- Turns a position sensor's shaft with a servo's output gear. Any play here shows up as hunting.
- Sensor shaft: 3 mm diameter with two flats 2 mm apart and a 0.3 mm chamfered end. It enters from below, and the sensor must not be pushed hard: about 15 N at most.
- Gear: a blind slot in its underside, 8.1 x 3.96 mm with R0.6 corners, 1.7 mm deep. The piece must stay in it by itself.
- The flats may be slightly out of line when the parts meet.
- Torque is only the sensor's own friction. Travel is 270 degrees, in grease.
- 20,000 a year.

To have no play, the piece must squeeze both the flats and the slot, yet go on gently. I make it a small acetal block with two sprung walls, moulded in one.

The block is 8 x 4 x 1.7 mm. Its solid ends are 0.04 mm wider than the slot and hold it there. Over the middle 5 mm the sides are cut back 0.65 mm, so the walls between the ends stand free of the gear and can bend.

The hole is 1.92 mm wide for flats of 2 mm. The slot squeezes the ends by 1 % and so closes the hole by about 0.02 mm more, and each wall gives by 0.05 mm. The flats are 2.24 mm wide and press with their edges, 1.38 mm from the wall's ends. As a beam 5 mm long and 0.39 mm thick it is strained 3 x 0.05 x 0.39 x 3.62 / (1.38² x 5.85) = 1.9 %, low enough for a squeeze that must last.

With acetal's 2800 MPa and a section of 0.0084 mm⁴, each wall presses with 12 x 2800 x 0.0084 x 0.05 x 5 / (1.38³ x 5.85) = 4.6 N. On the 45° chamfers, at a friction of 0.15, the piece goes on with 2 x 4.6 x 1.15 / 0.85 = 12 N. Hole and flats together may be 0.02 mm tighter before that reaches 15 N. This force is to be tested.

Stouter walls miss both. With cut-backs of 0.2 mm and a 1.85 mm hole they are 0.875 mm thick and give by 0.075 mm, even without the slot's squeeze. They are then strained 6 % and press with 78 N each, so the two resist with over 150 N. Shear and twist in such short walls may more than halve that, but don't bring it near 15 N.

A 0.2 mm chamfer round the hole's mouth meets the shaft's own and turns the flats into line. One of 0.3 mm would leave only 0.09 mm of the wall's lower edge. The upper edge has a smaller chamfer to enter the slot.

The part in OpenSCAD (millimetres):

```openscad
// Coupler. Pressed into the output gear by its ends. It pushes on to the potentiometer's flats with about 12 N, and its mouth turns them into line.

$fn = 96;
eps = 0.01;

COUPLER_L = 8;
COUPLER_W = 4;
COUPLER_T = 1.7;
COUPLER_R = 0.6;
COUPLER_CHAMFER = 0.15;
COUPLER_SPAN = 5;  // its two walls stand free of the gear over this length, and spring on the flats
COUPLER_RELIEF = 0.65;
COUPLER_GRIP = 0.08;  // with the slot's squeeze, strains the walls 1.9 %, so that the feedback has no play
FLATS_LEAD = 0.2;  // lead-in at the mouth
POT_FLATS = 2;
SLOT_R = 0.4;

// Hull of the children, set at the corner centres of an l x w rectangle with corner radius r
module rounded(l, w, r) {
    hull()
        for (x = [-1, 1], y = [-1, 1])
            translate([x * (l / 2 - r), y * (w / 2 - r), 0])
                children();
}

module body() {
    rounded(COUPLER_L, COUPLER_W, COUPLER_R) {
        cylinder(h = COUPLER_T - COUPLER_CHAMFER, r = COUPLER_R);
        cylinder(h = COUPLER_T, r = COUPLER_R - COUPLER_CHAMFER);
    }
}

module slot() {
    width = POT_FLATS - COUPLER_GRIP;
    translate([0, 0, -eps]) {
        rounded(COUPLER_SPAN, width, SLOT_R)
            cylinder(h = COUPLER_T + 2 * eps, r = SLOT_R);
        rounded(COUPLER_SPAN, width, SLOT_R)
            cylinder(h = FLATS_LEAD + eps, r1 = SLOT_R + FLATS_LEAD + eps, r2 = SLOT_R);
    }
}

module reliefs() {
    for (y = [-1, 1])
        translate([0, y * COUPLER_W / 2, COUPLER_T / 2])
            cube([COUPLER_SPAN, 2 * COUPLER_RELIEF, COUPLER_T + 2 * eps], center = true);
}

difference() {
    body();
    slot();
    reliefs();
}
```
